A swivelling wheel carrier under a mopping robot is open below; this part closes it. Origin: swivel axis at floor level, axle along x at z=15; mm.

- Carrier: Ø72, ending at z=15, with a round gear chamber (radii 12.7 to 14.2) and walls at x=±16.3 to ±18, all to be continued downward. Two Ø4.6 bosses at (0, ±23) stand 0.8 lower and take 2.2×6.5 screws (head Ø4.2) from below.
- Axle bushes: Ø6.6, x=±11.8 to ±18.2, with Ø9 flanges at ±14.5 to ±16.3; half of each lies in this part.
- Gear: radius 10.4 about the axle, x=−6.5 to −3.3.
- Wheels: Ø30, x=±19 to ±29. The axle's head, Ø7.6, reaches x=33.2.
- Stay 2.5 above the floor, which is wet.
- The floor's load goes up into the carrier; this part holds axle and wheels when the robot is lifted.
- 100,000 a year.

Since the floor pushes the bushes upward, this cover only has to close, locate, keep water off the gear and hold the light axle and wheels when the robot is lifted. ABS with walls of about 1.6 mm is enough, moulded with its parting at axle height.

The floor lies at z = 8, well clear of the ground. Only the gear needs more depth, so the middle bulges down to z = 2.8, which leaves about 0.4 mm under the gear's rim. A bulge costs less ground clearance than lowering the whole floor.

The chamber wall and the two straight walls rise to meet those of the carrier. Half-round beds of Ø6.64 in them close round the bushes.

Each wheel passes through a window from x = 18.2 to 30, 30 mm long. The tyre's chord there is under 28 mm.

The screw heads are sunk in hollow bosses. Shallow cones on top take the carrier's bosses, so the two halves of each bush seat line up.

CAD program (OpenSCAD, mm):

```openscad
// Turret cover. Closes the turret from below and holds the axle's bushes in their seats

$fn = 96;
eps = 0.01;

DRAFT = 1;
THIN = 1.7;  // wall of the drive's mouldings
WHEEL_D = 30;
WHEEL_W = 10;
TRACK = 48;
AXLE_Z = WHEEL_D / 2;
WHEEL_X = (TRACK - WHEEL_W) / 2;
TURRET_R = 36;
TURRET_FLOOR = 8;
BULGE_R = 8.6;
BULGE_Z = 2.8;
CHAMBER_R = 14.4;
CHEEK_X = 18;
WINDOW_X = [CHEEK_X + 0.2, WHEEL_X + WHEEL_W + 1];
TURRET_BOSSES = [[0, -23], [0, 23]];
AXLE_BUSH_D = 6.6;
SMALL_SCREW = [2.2, 6.5, 4.2, 1.8];
SMALL_BOSS_D = 4.6;
SPIGOT_H = 0.8;
TURRET_SCREW_Z = AXLE_Z - SPIGOT_H - THIN;

r = TURRET_R;
t = THIN - 0.1;
inner = CHAMBER_R - THIN;
floor = TURRET_FLOOR;

function lean(height, draft = DRAFT) = abs(height) * tan(draft);

// Radius r0 at height z0 to r1 at z1.
module cone(r0, z0, r1, z1) {
    translate([0, 0, z0])
        cylinder(h = z1 - z0, r1 = r0, r2 = r1);
}

// A drafted post, or the room of a core pin, d across at its tip.
module boss(d, root, tip) {
    cone(d / 2 + lean(tip - root), root, d / 2, tip);
}

module bore(d, z0, z1) {
    cone(d / 2, z0, d / 2, z1);
}

// A rib with the given sides at its root, narrowing upwards by the draft.
module block(x0, x1, y0, y1, root, tip, draft = DRAFT) {
    size = [x1 - x0, y1 - y0];
    narrowing = 2 * lean(tip - root, draft);
    translate([(x0 + x1) / 2, (y0 + y1) / 2, root])
        linear_extrude(height = tip - root,
                       scale = [1 - narrowing / size[0], 1 - narrowing / size[1]])
            square(size, center = true);
}

// The two walls beside the wheels, which end at the axle's height.
module cheeks(root, reach) {
    for (side = [0, 1])
        mirror([side, 0, 0])
            block(CHEEK_X - THIN, CHEEK_X + lean(root - AXLE_Z, 0.5),
                  -reach, reach, root, AXLE_Z, draft = 0.5);
}

// Half seats for the axle's bushes, through chamber and cheeks.
module bush_beds() {
    translate([0, 0, AXLE_Z])
        rotate([0, 90, 0])
            cylinder(h = 2 * (CHEEK_X + 1), d = AXLE_BUSH_D + 0.04, center = true);
}

module walls() {
    intersection() {
        cheeks(floor + 1, r);
        cone(r - 1.6, floor + 0.8, r - 0.8, AXLE_Z, $fn = 180);
    }
}

module shell() {
    rotate_extrude($fn = 180)
        polygon([
            [0, BULGE_Z], [BULGE_R, BULGE_Z], [CHAMBER_R, floor],
            [r - 1.6, floor], [r - 0.1, floor + 1.5], [r, AXLE_Z],
            [r - t, AXLE_Z], [r - t - 0.1, floor + t + 0.6], [r - t - 0.7, floor + t],
            [CHAMBER_R - 0.1, floor + t], [CHAMBER_R - 0.2, AXLE_Z], [inner, AXLE_Z],
            [inner - 0.1, floor + 0.4], [BULGE_R - 0.6, BULGE_Z + t - 0.2], [0, BULGE_Z + t - 0.2]
        ]);
}

module windows() {
    for (side = [0, 1])
        mirror([side, 0, 0])
            translate([WINDOW_X[0], -WHEEL_D / 2, floor - eps])
                cube([WINDOW_X[1] - WINDOW_X[0], WHEEL_D, t + 2 * eps]);
}

module cover() {
    difference() {
        union() {
            shell();
            walls();
            for (p = TURRET_BOSSES)
                translate(p)
                    boss(SMALL_SCREW[2] + 3.6, floor + t - eps, AXLE_Z);
        }
        windows();
        bush_beds();
        for (p = TURRET_BOSSES)
            translate(p) {
                boss(SMALL_SCREW[2] + 0.8, floor - eps, TURRET_SCREW_Z);
                bore(SMALL_SCREW[0] + 0.2, floor - eps, AXLE_Z + eps);
                cone(SMALL_BOSS_D / 2 + 0.05, AXLE_Z - SPIGOT_H, SMALL_BOSS_D / 2 + 0.2, AXLE_Z + eps);
            }
    }
}

cover();
```
